- Task: an airtight, flexible link between a floating suction duct and a fixed wall in a robot vacuum.
- Wall: 2.5 mm thick, with an opening of 50.2 × 21.2 mm, corner radius 4. On the far side the opening has a recess 52.4 × 23.4 mm, 0.8 mm deep. A flat foam gasket lies over that side, so nothing may stand proud.
- Duct: 47.2 × 18.2 mm outside. It ends 19.4 mm from the wall's far face, in line with the opening.
- Movement: the duct tilts from −1.2° to 4.6° about a cross axis 10 mm inside its end, all the time while driving. It should feel little resistance.
- Suction up to 4,000 Pa if the inlet is blocked; dust, grit and damp dirt pass through.
- Fitted by hand, without tools or glue; 60,000 a year.

The duct must follow the floor under little more than its unit's own weight, so the link has to be soft. Silicone bends easily and can be pulled out of its mould despite undercuts.

At the wall, a 0.8 mm flange fills the recess flush. A bead 0.6 mm proud on each side snaps through the opening and holds from behind.

The waist between wall and duct is 0.9 mm thick and about 14 mm long. At 4.6° the duct's end shifts sideways by only 0.8 mm, which this length takes up by bending. The end also tips: one long edge draws 0.7 mm away from the wall, and stretches that side of the waist by 5%, which soft silicone allows.

The cuff is 2 mm thick. It measures 46.2 × 17.2 mm inside, 1 mm less than the duct each way, so it grips by its own stretch. The bore is the same from end to end, with no ledge inside to catch grit.

The price of a thin waist is that it draws inward when the inlet is blocked. How far is to be tested.

The part in CadQuery (millimetres):

```python
"""Duct boot."""

import math
import cadquery as cq

DRAFT = 0.6
BAY_X = -57
BAY_TOP_Z = 72
DUCT_Z = 29.5
DUCT = (44, 15)
DUCT_END_X = -38
DUCT_WALL = 1.6


def lean(height, draft=DRAFT):
    """How far a drafted wall moves over a height."""
    return height * math.tan(math.radians(draft))


def tile(size, r, grow=0):
    return cq.Sketch().rect(size[0] + 2 * grow, size[1] + 2 * grow).vertices().fillet(r)


def tapered(profile, z0, z1, draft=0):
    """Solid of a profile drawn at z0 and extruded to z1, narrowing on the way by the draft."""
    return cq.Workplane("XY", origin=(0, 0, z0)).placeSketch(profile).extrude(z1 - z0, taper=draft)


BOOT_WALL = 1.5
BOOT = (DUCT[0] + 2 * (DUCT_WALL + BOOT_WALL), DUCT[1] + 2 * (DUCT_WALL + BOOT_WALL))
PORT_X, BOOT_FLANGE = BAY_X - lean(BAY_TOP_Z - DUCT_Z), (1, 0.8)


def make_duct_boot():
    """Drawn with z along the duct: the wall's far face is at z = -57.4, the duct's end at z = -38. Flange and bead button it into the wall, its thin waist bends, and its cuff is stretched over the duct."""
    bead, mouth = PORT_X + 2.7, DUCT_END_X + 4
    return (
        tapered(tile(BOOT, r=5, grow=BOOT_FLANGE[0]), PORT_X, PORT_X + BOOT_FLANGE[1])
        .union(tapered(tile(BOOT, r=4), PORT_X, bead))
        .union(tapered(tile(BOOT, r=4.6, grow=0.6), bead, bead + 1.2, 20))
        .union(tapered(tile(BOOT, r=2, grow=-1.1), bead, DUCT_END_X))
        .union(tapered(tile(BOOT, r=4), DUCT_END_X - 1, mouth))
        .cut(tapered(tile(BOOT, r=0.5, grow=-BOOT_WALL - 0.5), PORT_X, mouth))
    )


result = make_duct_boot()
```
